On each side of a walking exoskeleton, one piece rises from the waist frame and carries the back supports and the chest band. Twenty are needed a year, for indoor use.

Positions are (behind, above) the hip axis, in mm.

- Waist frame: a flat vertical side face, 123 to 173 above the axis, with M5 threads at (55, 133), (55, 163) and (35, 148). The piece lies on its inner side.
- Two back bows, 18 high and 4 thick, lie on the piece's inner face. Their 4.5 mm holes are at 33 and 59 behind, at heights 240 and 365.
- The chest band lies on the outer face, with 4.5 mm holes at (56, 302), (32, 322) and (56, 342).
- Load: 224 N fore and aft at height 322, from peak hip torque.
- The same piece should serve left and right.

All the interfaces lie on two parallel faces, so a flat plate does the job. It is laser-cut from 4 mm 7075-T6, which needs no bending and no tooling for twenty pieces.

The plate stands edge-on to the load. It is 42 mm wide and runs from 123 to 376 mm above the hip axis. At the upper M5 hole the moment is 224 N × 159 mm = 36 N m. The section there, less the hole, has a modulus of 1,010 mm³, so the stress is 35 MPa.

Three 5.5 mm holes take the waist frame's screws. The seven holes for bows and band are tapped M4 in the plate. Four millimetres give almost six turns of thread, and no nuts are needed on either face. A 48 × 10 mm slot lies between the screw groups, and the corners have a 4 mm radius. Flat and tapped right through, the plate can be turned over for the other side.

The model, in FreeCAD:

```python
"""Trunk upright, drawn lying flat: X runs behind the hip axis, Y above it, and Z through the plate."""

import FreeCAD as App
import Part
from FreeCAD import Vector

WAIST_Z, WAIST_H, WAIST_ROWS = 148, 50, (133, 163)
UPRIGHT_X, UPRIGHT_W, UPRIGHT_T, UPRIGHT_TOP = 46, 42, 4, 376
UPRIGHT_SCREWS = [(55, WAIST_ROWS[0]), (55, WAIST_ROWS[1]), (35, WAIST_Z)]
BOW_ROWS = (240, 365)
BOW_SCREWS = (33, 59)
BAND_SCREWS = [(56, 302), (32, 322), (56, 342)]
CLEAR = {2.5: 2.9, 3: 3.4, 4: 4.5, 5: 5.5, 6: 6.6}
Z = Vector(0, 0, 1)


def slot(x, y, length, width):
    """A face with round ends, centred on (x, y) and long in Y."""
    r = width / 2
    y0, y1 = y - length / 2 + r, y + length / 2 - r
    a, b = Vector(x + r, y0, 0), Vector(x + r, y1, 0)
    c, d = Vector(x - r, y1, 0), Vector(x - r, y0, 0)
    return Part.Face(Part.Wire([
        Part.LineSegment(a, b).toShape(),
        Part.Arc(b, Vector(x, y1 + r, 0), c).toShape(),
        Part.LineSegment(c, d).toShape(),
        Part.Arc(d, Vector(x, y0 - r, 0), a).toShape(),
    ]))


def holes(points, d):
    """Holes of diameter d through the plate."""
    return [Part.makeCylinder(d / 2, UPRIGHT_T, Vector(x, y, 0)) for x, y in points]


bottom = WAIST_Z - WAIST_H / 2
plate = Part.makeBox(UPRIGHT_W, UPRIGHT_TOP - bottom, UPRIGHT_T, Vector(UPRIGHT_X - UPRIGHT_W / 2, bottom, 0))
corners = [e for e in plate.Edges if e.BoundBox.ZLength > UPRIGHT_T / 2]
plate = plate.makeFillet(4, corners)

cuts = [slot(UPRIGHT_X, 265, 48, 10).extrude(Z * UPRIGHT_T)]
cuts += holes(UPRIGHT_SCREWS, CLEAR[5])
cuts += holes([(x, z) for x in BOW_SCREWS for z in BOW_ROWS] + BAND_SCREWS, 4)

result = plate.cut(cuts)
Part.show(result)
```
